In the upper end of a robot's lower arm, a deep round well gives access to the screws of the elbow's reducer. It must be closed against weld spatter, but opened quickly when the reducer is changed.

What the well offers, from its axis:
- a bore of 92 mm, widened to 98 mm at the outside, which leaves a flat ledge, broken only toward the shoulder, where the arm's cored hollow opens into it over about 30 mm;
- a post on the axis, level with the ledge, with an M6 thread 12 mm deep;
- more than 5 mm of depth above the ledge, the least being at the arm's upper end.

No load acts on the closure but a knock. There is no grease behind it to seal. Number needed: 60 a year.

The post invites a plain disc with one screw, so one key opens the well. I cut it by laser from 3.04 mm mild steel, then tumble and powder-coat it.

At 97 mm it has 0.5 mm of play all round in the 98 mm recess, enough for the coat and for the casting's paint. It still rests on 2.5 mm of the ledge. Post and ledge are level, so the screw clamps the disc flat and doesn't dish it.

The hole is 6.6 mm. The disc lies inside the recess, where nothing can catch its edge. Where the ledge is broken, a slit under 1 mm wide stays open beside the disc, and fine spatter can pass it into the arm's hollow. There the disc alone misses the need: once it is screwed down, a 40 mm bead of silicone must be laid over the slit, in the corner between disc and recess. A knife cuts the bead before the disc is lifted out.

The part in CadQuery (millimetres):

```python
"""Elbow cap."""

import cadquery as cq

PANEL = 3.04
CLEAR = {2.5: 2.9, 3: 3.4, 4: 4.5, 5: 5.5, 6: 6.6, 8: 9, 10: 11, 12: 13.5, 16: 18}
WELL = 92

result = cq.Workplane("XY").circle((WELL + 5) / 2).circle(CLEAR[6] / 2).extrude(PANEL)
```
